Our 600 kg traction battery sits in a sealed steel case. This piece closes its inner long side and its front end. A neighbouring piece, 5 mm thick, closes the other two sides; its rear panel spans the case's full width, and its long panel butts against the inside of your front end.

Measured from the case's middle: the cells fill 266 mm to each side and 455 mm to each end. Rubber buffers outside touch the long sides at 290 mm, 445 mm fore and aft of the middle and 235 mm above the floor. The floor plate reaches 491 mm to each end. A lid frame lies 414 mm above the floor; its opening is 540 × 930 and its outside 592 × 982.

When the vehicle sways at 1 g, each of two buffers pushes with 3 kN. Gas and water must not pass the joints. Twelve a year.

Two sides in one piece means one corner without a seam to seal. I fold an L from 5 mm mild steel, which welds tight easily, with a single 90° bend of 5 mm inside radius.

The long side's outer face stands at 290 mm, where the buffers touch. The front end's outer face is at 485 mm: that leaves 25 mm to the cells and puts the sheet's edge under the lid frame, which can be welded all round. The front end is 580 mm wide over all. At the rear the long side stops at 480 mm, against the inner face of the neighbour's panel.

The buffers press 40 mm from the corners, where the fold or the neighbour's end panel backs the sheet, so the wall needs no ribs. The height is 414 mm throughout, and there are no holes. A laser and a press brake make it; the case is painted after welding.

CAD program (build123d, mm):

```python
"""Battery wall. x runs forward from the case's middle, y up from the floor, and z outward from the long side's inner face, 285 from the case's middle."""

import math
from build123d import *

SUB = Mode.SUBTRACT


def tan(a):
    return math.tan(math.radians(a))


SKIN_T, SKIN_R = 4, 5
BATTERY_HALF = 485
BATTERY_W = 580
BATTERY_H = 414
BATTERY_WALL_T = 5


def box_corners(x0, x1, y0, y1):
    return [(x0, y0), (x1, y0), (x1, y1), (x0, y1)]


def plate(t, corners, holes=(), windows=(), on=Plane.XY, r=0, mode=Mode.ADD):
    """Extrudes an outline with round holes (d, places) and windows (x, y, width, height, radius)."""
    with BuildSketch(on) as outline:
        Polygon(*corners, align=None)
        if r:
            fillet(outline.vertices(), r)
        for d, spots in holes:
            with Locations(*spots):
                Circle(d / 2, mode=SUB)
        for x, y, w, h, radius in windows:
            with Locations((x, y)):
                RectangleRounded(w, h, radius, mode=SUB)
    extrude(outline.sketch, t, dir=on.z_dir, mode=mode)


def hinge(on, t, a, b, angle, r):
    """The axis of a bend along the edge a to b of a counter-clockwise outline, and the plane of the flange beyond it, with x from b to a."""
    a, b = on.from_local_coords(a), on.from_local_coords(b)
    along = (a - b).normalized()
    axis = Axis(a + on.z_dir * (t + r if angle > 0 else -r), along * math.copysign(1, angle))
    origin = axis.position + (b - axis.position).rotate(Axis((0, 0, 0), axis.direction), abs(angle))
    return axis, Plane(origin, x_dir=along, z_dir=on.z_dir.rotate(Axis((0, 0, 0), axis.direction), abs(angle)))


def bend(on, t, a, b, angle, r, width=0, holes=()):
    """Bends the sheet up (or down) at an edge, adds a flange of that width, and gives the flange's plane."""
    axis, flange = hinge(on, t, a, b, angle, r)
    start = on.from_local_coords(b)
    with BuildSketch(Plane(start, x_dir=flange.x_dir, z_dir=flange.x_dir.cross(on.z_dir))) as section:
        Rectangle(math.dist(a, b), t, align=Align.MIN)
    revolve(section.sketch, axis, abs(angle))
    if width:
        plate(t, box_corners(0, math.dist(a, b), 0, width), holes, on=flange)
    return flange


def setback(angle, t=SKIN_T, r=SKIN_R):
    """How far before a sharp outer corner its bend begins."""
    return (r + t) * tan(angle / 2)


holes = ()
windows = ()

corner = setback(90, BATTERY_WALL_T)
end = BATTERY_HALF - corner
with BuildPart() as part:
    plate(BATTERY_WALL_T, box_corners(BATTERY_WALL_T - BATTERY_HALF, end, 0, BATTERY_H), holes, windows)
    bend(Plane.XY, BATTERY_WALL_T, (end, 0), (end, BATTERY_H), -90, SKIN_R, BATTERY_W - corner)

result = part.part
```
